At the left end of a measuring machine's granite beam, a cover, a cable chain's tray and two bellows rails all need holding. Nothing may hang on the stone, which would bend.

Datum: the cover's inner face (x, toward the beam), the quill axis (y) and the support leg's top (z). The beam's end face is at x = 30, so you have the 30 mm before it. What you can fix to is the leg's top plate, with M5 threads at x = 18, y = 116 and 216.

- **Cover:** four M4 screws along x at y = 71 and 221, z = 25 and 110.
- **Tray:** underside at z = 4, one M4 screw at x = 18, y = 313.
- **Rails:** undersides at z = 164, M5 screws at x = 18, y = 84 and 286.

Loads are small, under 30 N at the tray. Everything is covered, in a room with some oil mist. 120 a year.

All these points lie around one upright plane just inside the cover, so one folded sheet can serve them. The upright spans y = 55 to 338 and is 130 mm high, with two ears, 24 mm wide, that rise to 164 mm. A foot is folded at the bottom and a tab on top of each ear. Each reaches 28 mm, which leaves 2 mm to the stone.

The foot is screwed to the leg alone, so nothing hangs on the beam. The tray could still bend it by growing. It is aluminium, is screwed to the other leg in the same way, and over the 1444 mm between its screws outgrows the granite by 0.023 mm per kelvin. Tight at both ends, it would push the legs apart. So its screw at this end goes in with threadlocker and stays a quarter turn short of tight; the tray's 4.5 mm hole then lets it slide. The foot runs on past the leg to carry the tray. Being folded along the upright, it is an angle section there and hardly bends under 30 N.

S235 of 4 mm is chosen for its threads. M4 gets more than five turns and M5 five, so cover, tray and rails need no nuts in a space nobody can reach. The blank is laser-cut and folded on the brake, with all bends toward the same side. Zinc plating is enough under the cover.

The part in CadQuery (millimetres):

```python
"""Left cap bracket."""

import cadquery as cq

CAP_SCREWS = [(y, z) for y in (71, 221) for z in (25, 110)]
CAP_BRACKET_Y, CAP_BRACKET_H, CAP_FOOT, CAP_FOOT_HOLE, CAP_FOOT_Y, CAP_EAR, BRACKET_T = (55, 338), 130, 28, 18, (116, 216), 12, 4
RAIL_Y = (84, 286)
RAIL_Z = 164
TRAY_Y = 313
CLEAR = {3: 3.4, 4: 4.5, 5: 5.5, 6: 6.6, 8: 9, 10: 11}


def folded(ys, z, height, t):
    """A sheet metal angle, bent at an inside radius of t. Its flange lies at z; its web rises by height, or hangs if negative."""
    way = 1 if height > 0 else -1
    return (
        cq.Workplane("XZ", origin=(0, ys[0], 0))
        .moveTo(CAP_FOOT, z)
        .lineTo(2 * t, z)
        .tangentArcPoint((0, z + way * 2 * t), relative=False)
        .lineTo(0, z + height)
        .lineTo(t, z + height)
        .lineTo(t, z + way * 2 * t)
        .tangentArcPoint((2 * t, z + way * t), relative=False)
        .lineTo(CAP_FOOT, z + way * t)
        .close()
        .extrude(ys[0] - ys[1])
    )


def rod(d, length, plane, at, origin=(0, 0, 0)):
    """Round bars that start at each point."""
    return cq.Workplane(plane, origin=origin).pushPoints(at).circle(d / 2).extrude(length)


bracket = folded(CAP_BRACKET_Y, 0, CAP_BRACKET_H, BRACKET_T)
for y in RAIL_Y:  # its two ears carry the bellows rails
    bracket = bracket.union(folded((y - CAP_EAR, y + CAP_EAR), RAIL_Z, CAP_BRACKET_H - RAIL_Z, BRACKET_T))

result = (
    bracket
    .cut(rod(CLEAR[5], BRACKET_T, "XY", [(CAP_FOOT_HOLE, y) for y in CAP_FOOT_Y]))
    .cut(rod(4, BRACKET_T, "XY", [(CAP_FOOT_HOLE, TRAY_Y)]))
    .cut(rod(5, BRACKET_T, "XY", [(CAP_FOOT_HOLE, y) for y in RAIL_Y], origin=(0, 0, RAIL_Z - BRACKET_T)))
    .cut(rod(4, BRACKET_T, "YZ", CAP_SCREWS))
)
```
